- Bottom plate of a hand-moved magnetic base that carries a probe positioner. It slides on a flat steel platen, then grips it.
- Datum: lever pivot axis at platen level; x to the rear, angles from x.
- Three poles in brass rings, 14 mm outside, stand on radius 14 mm at 90°, 210° and 330°. At "off", 12 mm magnets above must face unbroken magnetic metal at 30°, 150° and 270°.
- Above lie a spacer and a housing, 60 mm wide; the housing ends at x = 30. Housing threads: M4 at (±15, ±24.5). Spacer threads: M2.5 at (-36, ±25).
- An M4 pivot screw enters 6 mm from above.
- A sprung 2.5 mm ball runs on top at radius 18.5 mm and must click at 175°.
- Held: 100 N upward pull. Loose: must not tip with the unit's 26 N at x = -14 and an arm's 4.9 N at x = -128.
- Clean room, no flaking; 400 a year.

Balance sets the length. With the front edge at x = -40, the arm tips with 4.9 N × 88 mm = 0.43 N m and the unit resists with 26 N × 26 mm = 0.68 N m. An edge at -30 would give 0.48 against 0.42, and the unit would fall. The plate is therefore 70 × 60 mm.

Mild steel S235 adds weight and closes the magnets' flux at "off". The three 14 mm bores leave 1 mm between each ring and the edge of an "off" magnet.

At 7 mm thick, the M4 heads sink 0.5 mm clear of the platen and keep 2.5 mm of steel under them. The pivot screw ends 1 mm above the platen. A 90° dimple, 1.8 mm wide, catches the ball at "on".

The through holes are milled from the underside, then both faces are ground flat. Electroless nickel, 8 µm thick, is hard and even enough to slide on.

The model, in CadQuery:

```python
"""Sole."""

import math
import cadquery as cq

# ISO 4762 sizes with their holes
M2_5_CLEAR, M2_5_BORE = 2.9, 5
M4_D, M4_CLEAR, M4_BORE = 4, 4.5, 8
EDGE = 0.3
CORNER = 0.5
STAGE = 60
HALF = STAGE / 2
SOLE_L, SOLE_H = 70, 7
SOLE_SCREW_X = 15
SOLE_SCREW_Y = 24.5
SOLE_SCREW_SEAT = 4.5
TOE_SCREW_X = -36
TOE_SCREW_Y = 25
TOE_SCREW_SEAT = 3.7
MAGNETS = 3
MAGNET_CIRCLE_R = 14
POLE_RING_D = 14
LEVER_SWING = 60
PLUNGER_R, PLUNGER_ANGLE, DIMPLE_D = 18.5, 145, 1.8  # its nose lies flush with the lever's underside, and its ball runs on the sole between two poles
SIDES = (-1, 1)
SOLE_SCREWS = [(i * SOLE_SCREW_X, j * SOLE_SCREW_Y) for i in SIDES for j in SIDES]
TOE_SCREWS = [(TOE_SCREW_X, j * TOE_SCREW_Y) for j in SIDES]


def polar(radius, angle):
    return radius * math.cos(math.radians(angle)), radius * math.sin(math.radians(angle))


def ring(radius, start):
    return [polar(radius, start + 360 * k / MAGNETS) for k in range(MAGNETS)]


def plate(length, height, edge=EDGE):
    """A blank of the stack's width whose rear end lies at x = HALF."""
    return (
        cq.Workplane("XY")
        .center(HALF - length / 2, 0)
        .box(length, STAGE, height, centered=(True, True, False))
        .edges("|Z")
        .chamfer(CORNER)
        .faces("<Z or >Z")
        .edges()
        .chamfer(edge)
    )


POLES = ring(MAGNET_CIRCLE_R, 180 + LEVER_SWING / 2)
DIMPLE = polar(PLUNGER_R, PLUNGER_ANGLE + LEVER_SWING / 2)

sole = (
    plate(SOLE_L, SOLE_H)
    .faces(">Z")
    .workplane(origin=(0, 0, 0))
    .pushPoints(POLES)
    .hole(POLE_RING_D)
    .faces(">Z")
    .workplane(origin=(0, 0, 0))
    .hole(M4_D)  # pivot thread
    .faces("<Z")
    .workplane(origin=(0, 0, 0))
    .pushPoints(SOLE_SCREWS)
    .cboreHole(M4_CLEAR, M4_BORE, SOLE_SCREW_SEAT)
    .faces("<Z")
    .workplane(origin=(0, 0, 0))
    .pushPoints(TOE_SCREWS)
    .cboreHole(M2_5_CLEAR, M2_5_BORE, TOE_SCREW_SEAT)
)

# detent for the lever at on
dimple = cq.Solid.makeCone(
    0, DIMPLE_D / 2, DIMPLE_D / 2, pnt=cq.Vector(*DIMPLE, SOLE_H - DIMPLE_D / 2)
)

result = sole.cut(cq.Workplane(obj=dimple))
```
